Two brush halves turn under the nose of a pool cleaner, and each needs a core to carry its soft fins; that makes 60,000 cores a year. Measured outward from the robot's middle, a bearing boss for the inner end stops at 3 mm and the side plate begins at 133.8 mm, with a ring of 17.4 mm bore standing in to 128.4 mm, and the finished brush has a radius of 45.8 mm. A 10.04 mm steel axle with a hexagon head, 14 mm across flats and 3 mm high, drives the outer end with up to 0.93 N m at about 100 rpm, a plug that will be made to suit closes the inner end and runs on a pin, and the fins come as five soft segments that the owner must be able to hook on and peel off by hand, under water-worn, gritty conditions.

Segments that hook on by hand need edges to hook round. So the core is a drum of five staves with open slots between them, moulded in ABS.

The drum has a radius of 28 mm and a 2.5 mm wall, and tapers toward its outer end so that one long core can leave the mould. The slots widen the other way, from about 3.5 mm at the outer end to about 6.3 mm at the inner. A ring of 32.5 mm radius joins the staves at the inner end and gives the segments a stop.

A 3 mm wall closes the outer end. Its boss gives the axle a seat 11.4 mm long, reamed for a press fit, and a hexagon socket inside takes the torque from the axle's head. In a jam, 0.93 N m is about 7 N on each stave, or roughly 1 MPa.

Five 7 mm holes in the end wall let water and air through.

The model, in FreeCAD:

```python
"""Brush core. A drum of five staves between the ring at the robot's middle and an end wall, whose boss takes the axle.
z points outward from the drum's inner end, which lies 4.6 mm from the robot's middle."""

import math
import FreeCAD as App
import Part
from FreeCAD import Vector

DRAFT = 0.7
SLOPE = math.tan(math.radians(DRAFT))
AXLE_D = 10
AXLE_HEAD = (14, 3)
BRUSH_X = (4.6, 125)
BRUSH_RING = (32.5, 2.4)
DRUM_R = 28
DRUM_WALL = 2.5
DRUM_END = 3
STAVES = 5
SLOT_W = 3.4
PLATE_X = 136.8
PLATE_T = 3

ORIGIN, AXIS = Vector(0, 0, 0), Vector(0, 0, 1)


def face(points):
    return Part.Face(Part.makePolygon(points + points[:1]))


def spun(points):
    """A ring or a body turned about z from its half section (r, z)."""
    return face([Vector(r, 0, z) for r, z in points]).revolve(ORIGIN, AXIS, 360)


def polar(r, degrees):
    return r * math.cos(math.radians(degrees)), r * math.sin(math.radians(degrees))


def hexagon(flats, z0, z1, draft=0):
    """A hexagon at z0, drawn with draft to z1."""
    wires = []
    for z in (z0, z1):
        across = flats - 2 * abs(z - z0) * math.tan(math.radians(draft))
        points = [Vector(*polar(across / math.sqrt(3), 60 * k), z) for k in range(6)]
        wires.append(Part.makePolygon(points + points[:1]))
    return Part.makeLoft(wires, True, True)


def head_socket(z):
    """The wall round an axle's head, which keeps it from turning."""
    flats, high = AXLE_HEAD
    return hexagon(flats + 4.6, z + 0.1, z - high, DRAFT).cut(hexagon(flats + 0.15, z + 0.1, z - high, -DRAFT))


BRUSH_L, BRUSH_BOSS_END = BRUSH_X[1] - BRUSH_X[0], PLATE_X - PLATE_T - 0.4 - BRUSH_X[0]


def drum_r(z):
    return DRUM_R - z * SLOPE


def half_slot(z):
    return SLOT_W / 2 + (BRUSH_L - z) * SLOPE


def drum_slots(z0, z1):
    """The slots between the drum's staves; the x axis runs through the middle of a stave."""
    slot = face([
        Vector(18, -half_slot(z0), z0),
        Vector(18, half_slot(z0), z0),
        Vector(18, half_slot(z1), z1),
        Vector(18, -half_slot(z1), z1),
    ]).extrude(Vector(18, 0, 0))
    # The slots end just outside the staves, within the ring
    reach = Part.makeCone(drum_r(z0) + 0.1, drum_r(z1) + 0.1, z1 - z0, Vector(0, 0, z0))
    return [slot.rotated(ORIGIN, AXIS, 360 / STAVES * (k + 0.5)).common(reach) for k in range(STAVES)]


(ring_r, ring_w), wall, end = BRUSH_RING, BRUSH_L - DRUM_END, BRUSH_BOSS_END
boss_r = (AXLE_D + 6.4) / 2

# Drum, ring, end wall and boss, with the axle's hole and its lead-in
core = spun([
    (drum_r(0) - DRUM_WALL, 0),
    (ring_r, 0),
    (ring_r - ring_w * SLOPE, ring_w),
    (drum_r(ring_w), ring_w),
    (drum_r(wall), wall),
    (drum_r(BRUSH_L), BRUSH_L),
    (boss_r, BRUSH_L),
    (boss_r - (end - BRUSH_L) * SLOPE, end),
    (AXLE_D / 2, end),
    (AXLE_D / 2, wall + 0.5),
    (AXLE_D / 2 + 0.5, wall),
    (drum_r(wall) - DRUM_WALL, wall),
]).rotated(ORIGIN, AXIS, 180)  # the seam falls in a slot

core = core.cut(drum_slots(0, wall))
core = core.fuse(head_socket(wall))

# Holes through the end wall
holes = [
    Part.makeCylinder(7 / 2, DRUM_END + 2, Vector(*polar(17.5, 360 / STAVES * k), wall - 1))
    for k in range(STAVES)
]
core = core.cut(holes).removeSplitter()

result = core
Part.show(result)
```
